Eleven large pivot pins on each tunnel rig have a head at one end only. Please design what keeps them from walking out at the other.

The pins are 80 or 100 mm in diameter, and one part must serve both. Each runs through plates bored to the pin's nominal size and ends 0.4 mm outside the outer plate. On its axis it has an M12 thread, 28 mm deep. A stop at the head already keeps the pin from turning.

No working load runs endwise. Allow for the heaviest pin, 32 kg, under shocks of 5 g: 1.6 kN. The place is wet and gritty, and fitters must get the pin out with a spanner. We need 1,320 a year.

A plain disc on one M12 bolt does the job. It is 114 mm across, so it laps the plate round a 100 mm bore by 7 mm, and round an 80 mm bore by 17 mm. That is what lets one size serve both pins.

At 1.6 kN the disc bends between the bolt's head and the edge of the bore. For a = 50 and r = 9 mm, 3W/(2πt²) × (1 + 1.3 ln(a/r)) gives about 70 MPa at 6 mm thickness for a solid disc. The bolt's hole about doubles that at its edge, to 140 MPa. Mild steel S235, which yields at 235 MPa, is ample.

The hole is 13.5 mm, clearance for M12. With a 30 mm bolt, 24 mm of thread is left in the pin. The bolt grips only 6 mm of steel and could shake loose, so it is set with medium-strength threadlocker, which a spanner still undoes. The 0.4 mm by which the pin stands out lets the disc clamp on the pin and not on the plates, so the joint stays free.

It is laser-cut from sheet and zinc-plated against the wet.

The part in build123d (millimetres):

```python
"""Pin cap 80."""

import functools
import math
import re
from build123d import *

MAIN_PIN_D = 100
CLEAR = {6: 6.6, 8: 9, 12: 13.5, 16: 17.5, 20: 22, 24: 26}
CAP_T = 6
S235 = "mild steel S235"
ZINC = "zinc steel"
CUT = Mode.SUBTRACT


def polar(r, angle):
    return r * math.cos(math.radians(angle)), r * math.sin(math.radians(angle))


def contour(points, anticlockwise=False):
    """The face inside a taut band round corners (x, y) and circles (x, y, r); a negative r is a hollow."""
    points = [(Vector(p[0], p[1]), p[2] if len(p) > 2 else 0) for p in points]
    if not anticlockwise and sum(a.cross(b).Z for (a, _), (b, _) in zip(points, points[1:] + points[:1])) < 0:
        points.reverse()
    spans = list(zip(points, points[1:] + points[:1]))
    normals = [math.degrees(math.atan2((b - a).Y, (b - a).X) - math.acos((ra - rb) / (b - a).length)) for (a, ra), (b, rb) in spans]
    edges = []
    for ((a, ra), (b, rb)), here, onward in zip(spans, normals, normals[1:] + normals[:1]):
        edges.append(Edge.make_line(a + Vector(polar(ra, here)), b + Vector(polar(rb, here))))
        if rb:
            turn = (onward - here) % math.copysign(360, rb)
            edges.append(Edge.make_three_point_arc(*(b + Vector(polar(rb, here + turn * f)) for f in (0, 0.5, 1))))
    return Face(Wire(edges))


def blank(outline, holes=(), windows=(), plane=Plane.XY):
    """The sketch of a plate: its outline or diameter, less round holes (x, y, d) and windows."""
    with BuildSketch(plane) as sketch:
        if isinstance(outline, list):
            add(contour(outline))
        else:
            Circle(outline / 2)
        openings = [Face(Wire.make_circle(d / 2, Plane((x, y, 0)))) for x, y, d in holes] + [contour(w) for w in windows]
        if openings:
            add(openings, mode=CUT)
    return sketch.sketch


PIECES = {}


def registered(entry, plugs=()):
    def register(function):
        make, stem = functools.cache(function), function.__name__.removeprefix("make_")
        make.title = re.sub(r"\bm(?=\d)", "M", stem.replace("_", " ").capitalize())
        make.sockets = plugs
        PIECES[make.title] = entry if "bought" in entry else {"folder": stem, **entry}
        return make
    return register


def made(material, finish, **more):
    return registered({"material": material, "finish": finish, **more})


def pin_cap(d):
    with BuildPart() as p:
        extrude(blank(d + 14, [(0, 0, CLEAR[12])]), CAP_T)
    return p.part


@made(S235, ZINC)
def make_pin_cap_80():
    """For the pins of 80 and of 100."""
    return pin_cap(MAIN_PIN_D)


result = make_pin_cap_80()
```
